A drone's lithium battery has an extruded aluminium case, 176 mm wide and 81.6 mm high with 6 mm corner radii. Its rear end must be closed against rain and hose water, yet let air pass as temperature changes. Four M4 × 25 screws enter the case's end at 82 mm to each side and 34.8 mm above and below its middle. The cells stand 5 mm out of the case and need about 17 mm more for foam behind them, 70 mm wide and from 33.2 mm below the case's middle to 12.8 mm above it, on which they can press with 120 N. The pack is drawn out forward over a sprung tongue that rubs along its underside, so this end passes last and must not catch. Tanks stand 92 mm to each side of the middle. An 8 mm membrane patch is available for the vent, and 2,000 packs are built a year.

The cap is a moulded tray, 24 mm deep with 2.2 mm walls, which leaves 21.8 mm inside for the cells' ends and their foam. It shares its shape with the front cap, which has a charge gauge in a well at the top, 64 mm wide and 4 mm deep. Here the well is empty; it leaves 17.8 mm inside, but lies above the foam. PC-ABS of grade V0 doesn't feed a flame, which matters next to lithium cells.

Its rim is 0.8 mm larger than the case at the sides and the top, to cover the cut edge. That makes it 88.8 mm to each side, clear of the tanks. The underside is different: it lies 0.4 mm higher than the case's, so the tongue meets a step away from it, never one that catches.

The screws sit in corner recesses on hollow posts, 19 mm from the case. An M4 × 25 then reaches 6 mm into it, and the posts carry the clamping force past the thin walls. They are 9.7 mm thick at the root, so that they join the walls all the way. At 9.3 mm their ends would stand up to 0.12 mm off the walls beside them, a slit too thin for the mould's steel. The front cap's designer is asked for the same posts. The joint is bedded in sealant. A 2.5 mm hole, covered from inside by the membrane, lets the pack breathe. It can't pass the litres of gas that a failing cell gives off in seconds, and at about 1 bar the cap's back would burst. So the cap also has a 20 mm hole at the case's mid-height, 50 mm to the side away from the membrane, closed by a burst patch that opens at 0.2 to 0.3 bar. The hole's edge is 5 mm clear of the foam, which leaves room for the patch's rim.

The model, in CadQuery:

```python
"""Battery rear cap, drawn as if on the case's front end; it is turned half round about Z to fit the rear.

The joint with the case is at y = -108, and the case's middle at x = 0, z = 579.2.
"""

import math
import cadquery as cq

LEAST_DRAFT = 0.55
VENT_HOLE = 2.5
COVER_WALL = 2.2
BATTERY_X = 88
BATTERY_Y = 108
BATTERY_LOW = 538.4
BATTERY_TOP = 620
CASE_PORT = 6
END_CAP_L = 24
END_CAP_SEAT = 19
CAP_LAP = 0.8
REAR_SILL = 0.4
GAUGE_WELL = 4
PACK_VENT = (-50, 556)
BURST_HOLE = 20
BURST_X = 50


def facing(y):
    """The plane at y, drawn in x and z; it faces -Y."""
    return cq.Workplane("XZ", origin=(0, y, 0))


def corners(x, y):
    return [(x, y), (-x, y), (-x, -y), (x, -y)]


def oblong(y, u0, u1, v0, v1, radius, amount, angle):
    """A block with round corners and draft; it narrows away from the plane at y."""
    profile = cq.Sketch().rect(u1 - u0, v1 - v0).vertices().fillet(radius)
    return (
        cq.Workplane("XZ", origin=((u0 + u1) / 2, y, (v0 + v1) / 2))
        .placeSketch(profile)
        .extrude(amount, taper=angle)
    )


CASE_MID, CASE_HALF = (BATTERY_LOW + BATTERY_TOP) / 2, (BATTERY_TOP - BATTERY_LOW) / 2
CASE_PORTS = [(x, CASE_MID + z) for x, z in corners(BATTERY_X - CASE_PORT, CASE_HALF - CASE_PORT)]
CAP_FACE_Y = -BATTERY_Y - END_CAP_L


def end_cap_body(sill, inset=0):
    i = inset
    body = (
        oblong(
            -BATTERY_Y,
            -BATTERY_X - CAP_LAP + i, BATTERY_X + CAP_LAP - i,
            BATTERY_LOW + sill + i, BATTERY_TOP + CAP_LAP - i,
            7 - i, END_CAP_L - i, 2,
        )
        .faces("<Y").edges().chamfer(3 - i * 0.6)
    )
    half = 21 / 2 + i
    for x, z in CASE_PORTS:
        u, v = x + math.copysign(5, x), z + math.copysign(5, z - CASE_MID)
        body = body.cut(
            oblong(-BATTERY_Y - END_CAP_SEAT - 10, u - half, u + half, v - half, v + half, 5 + i, -10 - i, 3)
        )
    # a well, which holds a charge gauge in the front cap and is empty here
    return body.cut(oblong(CAP_FACE_Y, -32 - i, 32 + i, 596 - i, 640, 6 + i, -GAUGE_WELL - i, 20))


def end_cap(sill):
    """Drawn at the front; it is bedded on the case in sealant."""
    # posts that join the walls right up to the rim
    posts = (
        facing(-BATTERY_Y - END_CAP_SEAT + 1)
        .pushPoints(CASE_PORTS)
        .circle(9.7 / 2)
        .extrude(1 - END_CAP_SEAT, taper=LEAST_DRAFT)
    )
    holes = facing(-BATTERY_Y).pushPoints(CASE_PORTS).circle(4.8 / 2).extrude(END_CAP_L, taper=LEAST_DRAFT)
    return end_cap_body(sill).cut(end_cap_body(sill, COVER_WALL)).union(posts).cut(holes)


vent = facing(CAP_FACE_Y).pushPoints([PACK_VENT]).circle(VENT_HOLE / 2).extrude(-COVER_WALL)
# closed by a patch that bursts if a cell fails
burst = facing(CAP_FACE_Y).pushPoints([(BURST_X, CASE_MID)]).circle(BURST_HOLE / 2).extrude(-COVER_WALL)

result = end_cap(REAR_SILL).cut(vent).cut(burst)
```
